In a miniature circuit breaker this piece joins the trip solenoid's yoke to the fixed contact, and leads the arc on toward the splitter plates.

Measure x rearward from the solenoid's axis and y up from the yoke's top face.
- The yoke is 9 mm wide and ends at x = 4.2. The core's 3.4 mm neck rises through it on the axis.
- A striker's 4.6 mm head rests over the neck, from y = 2.4 up.
- The contact tip, 4 x 4 x 0.8 mm, is centred at x = 10 with its face at y = 4.0. The moving contact presses it down with 5.5 N.
- The plates' upper edges lie at y = -4.3, from x = 8 to 28.
- Ceramic walls stand 6 mm apart along both edges. A 2.3 mm peg crosses between them at x = 11.2, y = 0.6.

It carries 32 A for long and faults of up to 6 kA. We need 500,000 a year.

The piece is both conductor and arc runner, so it is copper strip, sheared and formed on a multi-slide. At 6 x 1.2 mm it carries 32 / 7.2 = 4.4 A/mm² and fills the way between the ceramic walls.

The foot lies flat on the yoke, with a 3.5 mm hole for the core's neck, which is riveted over it. The strip then steps up 2 mm to bring the tip to its height. A strip running straight at the tip's level would hit the striker's head.

Behind the tip it turns through 135° round the peg and ends 0.6 mm above the level of the plates. The outside radius of 2.4 mm gives the arc a smooth way round from the tip.

The contact force acts 5.8 mm beyond the yoke's edge: 5.5 x 5.8 = 32 N·mm, or about 22 MPa in the strip.

The model, in FreeCAD:

```python
"""Contact horn. Its foot is riveted and brazed on the yoke. It carries the fixed tip, and leads the arc round toward the plates.

Here X runs forward, with the solenoid's axis at X = 33, and Y up, with the yoke's top face at Y = -7.3:
the brief's x is 33 - X, and its y is Y + 7.3."""

import math
import FreeCAD as App
import Part
from FreeCAD import Vector

SNUG = 0.05
TIP_T = 0.8
TIP_AT = (23, -3.3)
COIL_U = 33
MCB_SOLENOID_NECK = 3.4
MCB_SOLENOID_TOP = -7.3
STRAP_T = 1.2
STRAP_W = 6
HORN_FOOT_U, HORN_KNEE_U, HORN_NOSE_U, HORN_TAIL = (36.5, 27.7), 25.7, 16, (8.3, -45)


def polar(radius, angle, about=(0, 0)):
    return about[0] + radius * math.cos(math.radians(angle)), about[1] + radius * math.sin(math.radians(angle))


def heading(a, b):
    return math.degrees(math.atan2(b[1] - a[1], b[0] - a[0]))


def rounded(corners):
    """The face inside a list of (corner, radius), the first of them sharp."""
    edges = []
    last = corners[-1][0]
    for i, (corner, radius) in enumerate(corners):
        start = end = corner
        if radius:
            back = (corners[i - 1][0] - corner).normalize()
            ahead = (corners[(i + 1) % len(corners)][0] - corner).normalize()
            half = back.getAngle(ahead) / 2
            start = corner + back * (radius / math.tan(half))
            end = corner + ahead * (radius / math.tan(half))
            middle = corner + (back + ahead).normalize() * (radius / math.sin(half) - radius)
        edges.append(Part.LineSegment(last, start).toShape())
        if radius:
            edges.append(Part.Arc(start, middle, end).toShape())
        last = end
    return Part.Face(Part.Wire(edges))


def strip(points, t, r):
    """The section of a strip of thickness t, bent along a middle line with the inside radius r."""
    ways = [heading(a, b) for a, b in zip(points, points[1:])]
    left, right = [], []
    for point, before, after in zip(points, ways[:1] + ways, ways + ways[-1:]):
        turn = (after - before + 180) % 360 - 180
        for edge, side in ((left, 1), (right, -1)):
            corner = polar(t / 2 / math.cos(math.radians(turn / 2)), before + turn / 2 + 90 * side, point)
            radius = r + t * (turn * side < 0) if turn else 0
            edge.append((Vector(corner[0], corner[1], 0), radius))
    return rounded(right + left[::-1])


def bent_strap(line, t, width, r):
    section = strip(line, t, r)
    section.translate(Vector(0, 0, -width / 2))
    return section.extrude(Vector(0, 0, width))


HORN_V = TIP_AT[1] - TIP_T - STRAP_T / 2
HORN = [*((u, MCB_SOLENOID_TOP + STRAP_T / 2) for u in HORN_FOOT_U), (HORN_KNEE_U, HORN_V),
        (HORN_NOSE_U, HORN_V), polar(*HORN_TAIL, (HORN_NOSE_U, HORN_V))]

horn = bent_strap(HORN, STRAP_T, STRAP_W, STRAP_T)
hole = Part.makeCylinder(MCB_SOLENOID_NECK / 2 + SNUG, STRAP_T, Vector(COIL_U, MCB_SOLENOID_TOP, 0), Vector(0, 1, 0))

result = horn.cut(hole)
Part.show(result)
```
